This panel closes the back of the mower's engine bay. It must let the cooling air through and keep hands, branches and clothing out. Heights count from the deck's top, widths from the machine's middle, positive to the left. It lies on two folded rims with M6 nuts at 29 and 745 mm height, each at -290, 0 and +290. The side panels' edges leave 660 mm between them. The muffler's end stands 45 mm inside the panel, from 306 to 416 mm high. Its 32 mm tailpipe passes out at +47, height 361, and moves up to 10 mm with the engine on its mounts. Mechanics take the panel off often. 80 a year.

With 660 mm between the side panels I make it 648 wide and 749 tall, a flat 2 mm S235 sheet. The rims behind it stiffen top and bottom, so it needs no folds, and one laser program cuts everything.

Air passes through 85 slots of 100 x 15 mm, in five columns, 29 mm from row to row. That is 0.12 m2, a quarter of the panel. The slots stand in two fields, and the blank band between them, from 299 to 436 mm, covers the hot muffler, so no slot opens straight onto it.

The tailpipe's hole is 56 mm, 12 mm clear all round, more than the engine moves. Six 6.6 mm holes take M6 screws from outside. The sheet is painted.

The model, in CadQuery:

```python
"""Rear panel."""

import cadquery as cq

CLEAR = {3: 3.2, 6: 6.6, 8: 9, 10: 11, 12: 13.5, 16: 17.5}
DECK_Z = 380
DECK_T = 5
DECK_TOP = DECK_Z + DECK_T
ENGINE_X = -23
CRANK_HEIGHT = 135
MOUNT_HEIGHT = 30
ENGINE_PLATE_T = 6
CRANK_Z = DECK_TOP + MOUNT_HEIGHT + ENGINE_PLATE_T + CRANK_HEIGHT
TAILPIPE_AT = (70, 190)
TOP_SHELF_Z = 1150
RIM_SCREW_DROP, DECK_SCREW_Z = 20, 414
PANEL_T = 2
REAR_HALF, REAR_SCREW_XS = 324, (-290, 0, 290)
SLAT = (100, 15)
SLAT_PITCH = (115, 29)
SLAT_COLUMNS = 5
GRILLE_ROWS = 7


def slats(height, rows):
    return (
        cq.Workplane("XY")
        .center(0, height)
        .rarray(*SLAT_PITCH, SLAT_COLUMNS, rows)
        .slot2D(*SLAT)
        .extrude(PANEL_T)
    )


low, high = 10, TOP_SHELF_Z - DECK_TOP - 6
panel = (
    cq.Workplane("XY")
    .center(0, (low + high) / 2)
    .rect(2 * REAR_HALF, high - low)
    .extrude(PANEL_T)
    .edges("|Z")
    .fillet(10)
    .cut(slats(190, GRILLE_ROWS + 1))
    .cut(slats(560, GRILLE_ROWS + 2))
    .faces(">Z")
    .workplane(origin=(0, 0, 0))
    .pushPoints([(ENGINE_X + TAILPIPE_AT[0], CRANK_Z + TAILPIPE_AT[1] - DECK_TOP)])
    .hole(56)
    .pushPoints([(x, z - DECK_TOP) for x in REAR_SCREW_XS for z in (DECK_SCREW_Z, TOP_SHELF_Z - RIM_SCREW_DROP)])
    .hole(CLEAR[6])
)

result = panel
```
